This piece, 20 a year, hangs a hopping robot's leg from the body and feeds it air at up to 610 kPa from an M3 nipple, 6 mm long, on its side; the datum is 2 mm above the leg's hinge, x outward, z up. In front, from x = -16, two 2.9 x 25 screws at y = ±9.5, z = -7 hold a cap, 28 mm wide and 24 high, whose 18 mm collar with a 13.2 mm bore traps a rubber sleeve (12.6 mm outside, 7.5 x 6.5 bore, flange 17 x 4) that is rooted 23 mm behind the hinge on an axis falling outward by 11 degrees. The body offers a 9 mm wall, inner face at x = -28, lower edge at z = 23 with a 1 mm chamfer on its inner side, and an M4 x 20 screw at z = 30; the foot, at x = 116, lands with 10 N, and a 16 mm rubber dome underneath takes 50 N.

The air enters from the side and leaves along a sloping axis, so the airway has to turn inside the block. Resin printing makes that turn in one tight piece; the inlet is printed at core size and tapped.

The block continues the cap's 28 × 24 mm section for 22 mm. In its pocket a spigot with a 4 mm bore fills the sleeve. A bead on it, standing 0.9 mm over the bore, squeezes the sleeve's wall by about a fifth inside the cap's bore, and that is the seal.

An upright tab, 18 × 10 mm, clamps behind the body's wall, and a buttress in front of it bears under the wall's edge. A landing tips the leg about that edge, whose chamfer lets the tab bear only from z = 24 up: 10 N × 135 mm over 6 mm puts about 225 N into the screw. Its nut sits in a slot 3.5 mm behind the face, where it cannot turn. The dome's recess lies below the buttress, so the 50 N goes straight up. A small drilled lug stands at the rear.

The model, in CadQuery:

```python
"""Housing. The rear of the module: air inlet, seat for the sleeve's flange, beaded spigot, a mounting tab and a drilled lug."""

import math
import cadquery as cq


def sin(degrees):
    return math.sin(math.radians(degrees))


def cos(degrees):
    return math.cos(math.radians(degrees))


FINE_FIT = 0.15
LEAD = 0.5  # lead-in chamfers
BOLT_HOLE = 4.5  # ISO 273 clearance for M4
WALL = 9
NUT_FLATS, NUT_H, NUT_PLAY = 7, 5, 0.3  # ISO 10511 M4, and the play in its pocket
NIPPLE_D = 3
NIPPLE_PITCH = 0.5
TAP_DRILL = NIPPLE_D - NIPPLE_PITCH
AIRWAY = 2.6
BODY_W, BODY_H, BODY_L, CAP_L, BODY_R = 28, 24, 38, 16, 4
BODY_TOP = BODY_H / 2
INLET_X, INLET_BOSS, INLET_OUT = -30, 10, 2
TAB_Z, TAB_W, TAB_T, TAB_END, TAB_R = 30, 18, 10, 6, 2  # the upright tab that is screwed to the body
TAB_X = TAB_T - BODY_L  # its clamped face
NUT_WALL = 3.5  # between that face and the nut
SHOULDER_Z, SHOULDER_W = 23, 8  # the buttress before the tab, whose top bears under the body
LUG_L, LUG_W, LUG_T, LUG_Z = 14, 12, 4, -5
CAP_SCREW_Y, CAP_SCREW_Z = 9.5, -7
CAP_SCREW_HOLE, CAP_SCREW_SINK_D, CAP_SCREW_SINK = 3.2, 6, 6
BUMPER_R, BUMPER_X, BUMPER_SINK = 8, -25, 0.8  # the bumper that a housing lands on, and its recess
HINGE_Z = -2  # the sleeve bends over the cap's mouth
REST = 11
SLEEVE_ROOT = -23
BORE_W, BORE_H, BORE_R = 7.5, 6.5, 1.5  # the sleeve's bore, whose flats keep it from turning on the spigot
GRIP = 0.15
SPIGOT_END, SPIGOT_BORE = -16, 4  # the spigot keeps the flange from folding in
BEAD, BEAD_X, BEAD_L, BEAD_BACK = 0.9, -18.5, 1, 2.5  # its bead is the root's seal: it squeezes the sleeve's wall by a fifth in the cap's bore
PILOT_D = 18
SWING = cq.Location((0, 0, HINGE_Z), (0, 1, 0), REST)
FROM_X_ON_FLOOR = (False, True, False)


def across(x):
    """The plane square to X at x; a sketch's axes on it are Y and Z."""
    return cq.Workplane("YZ", origin=(x, 0, 0))


def body_block(top=BODY_TOP):
    """The rounded block that housing and cap make together."""
    return (
        cq.Workplane(origin=(-BODY_L, 0, -BODY_TOP))
        .box(BODY_L, BODY_W, BODY_TOP + top, centered=FROM_X_ON_FLOOR)
        .edges("not >Z")
        .fillet(BODY_R)
    )


def stem(*stations):
    """A stem along X with the flats of the sleeve's bore; each station is (x, how far it stands over the bore)."""
    wires = [
        across(x).rect(BORE_W - 2 * BORE_R, BORE_H - 2 * BORE_R).offset2D(BORE_R + over).val()
        for x, over in stations
    ]
    return cq.Solid.makeLoft(wires, True)


elbow = INLET_X / cos(REST)
spigot = stem((SLEEVE_ROOT - 1, GRIP), (BEAD_X - BEAD_BACK, GRIP), (BEAD_X, BEAD), (BEAD_X + BEAD_L, BEAD), (SPIGOT_END, GRIP - LEAD))

housing = cq.Workplane(origin=(-BODY_L, 0, -BODY_TOP)).box(BODY_L - CAP_L, BODY_W, BODY_H, centered=FROM_X_ON_FLOOR)

# the tab and its buttress, rounded into the block
on_top = (-BODY_L, 0, BODY_TOP)
housing = (
    housing
    .union(cq.Workplane(origin=on_top).box(TAB_T, TAB_W, TAB_Z + TAB_END - BODY_TOP, centered=FROM_X_ON_FLOOR))
    .union(cq.Workplane(origin=on_top).box(TAB_T + WALL, SHOULDER_W, SHOULDER_Z - BODY_TOP, centered=FROM_X_ON_FLOOR))
    .edges(cq.selectors.BoxSelector(
        (-BODY_L + 1, -TAB_W / 2 - 1, BODY_TOP - 0.1),
        (-CAP_L - 1, TAB_W / 2 + 1, BODY_TOP + 0.1),
    ))
    .fillet(TAB_R)
    .edges(cq.selectors.NearestToPointSelector((TAB_X, 0, SHOULDER_Z)))
    .fillet(2 * LEAD)
    .edges(">Z")
    .chamfer(LEAD)
    .intersect(body_block(TAB_Z + 2 * TAB_END))
)

lug = cq.Workplane(origin=(-BODY_L - LUG_L, 0, LUG_Z)).box(LUG_L, LUG_W, LUG_T, centered=(False, True, True))
inlet_boss = cq.Solid.makeCone(
    INLET_BOSS / 2, INLET_BOSS / 2 - 1.5, INLET_OUT + 1,
    pnt=cq.Vector(INLET_X, BODY_W / 2 - 1, 0), dir=cq.Vector(0, 1, 0),
)
housing = housing.union(lug).union(inlet_boss)

# a pocket for the sleeve's flange and the cap's collar, the spigot in it, and the airway from the inlet
pocket = across(SLEEVE_ROOT).circle(PILOT_D / 2 + FINE_FIT).extrude(-SLEEVE_ROOT)
spigot_bore = across(elbow).circle(SPIGOT_BORE / 2).extrude(-elbow)
riser = (
    cq.Workplane(origin=(INLET_X, 0, -AIRWAY))
    .circle(AIRWAY / 2 + LEAD)
    .extrude(HINGE_Z - elbow * sin(REST) + 2 * AIRWAY)
)
# the inlet has the core size, for the tap to cut
port = (
    cq.Workplane("XZ", origin=(INLET_X, BODY_W / 2 + INLET_OUT, 0))
    .circle(TAP_DRILL / 2)
    .extrude(BODY_W / 2 + INLET_OUT)
)
housing = (
    housing
    .cut(pocket.val().moved(SWING))
    .union(spigot.moved(SWING))
    .cut(spigot_bore.val().moved(SWING))
    .cut(riser)
    .cut(port)
)

# the two cap screws, from the rear
housing = (
    housing
    .copyWorkplane(cq.Workplane("ZY", origin=(-BODY_L, 0, CAP_SCREW_Z)))
    .pushPoints([(0, CAP_SCREW_Y), (0, -CAP_SCREW_Y)])
    .cboreHole(CAP_SCREW_HOLE, CAP_SCREW_SINK_D, CAP_SCREW_SINK, BODY_L)
)

# the nut drops into a slot that centres it and keeps it from turning
bolt_hole = cq.Workplane("YZ", origin=(TAB_X, 0, TAB_Z)).circle(BOLT_HOLE / 2).extrude(2 * TAB_T, both=True)
nut_slot = (
    cq.Workplane("ZY", origin=(TAB_X - NUT_WALL, 0, TAB_Z))
    .polygon(6, (NUT_FLATS + NUT_PLAY) / cos(30))
    .extrude(NUT_H + NUT_PLAY)
    .moveTo(TAB_END, 0)
    .rect(2 * TAB_END, NUT_FLATS + NUT_PLAY)
    .extrude(NUT_H + NUT_PLAY)
)
lug_hole = (
    cq.Workplane(origin=(-BODY_L - LUG_L + LUG_W / 2, 0, LUG_Z))
    .circle(BOLT_HOLE / 2)
    .extrude(LUG_T, both=True)
)
bumper_recess = (
    cq.Workplane(origin=(BUMPER_X, 0, BUMPER_SINK - BODY_TOP))
    .circle(BUMPER_R + FINE_FIT)
    .extrude(-2 * BUMPER_SINK)
)
housing = housing.cut(bolt_hole).cut(nut_slot).cut(lug_hole).cut(bumper_recess)

result = housing
```
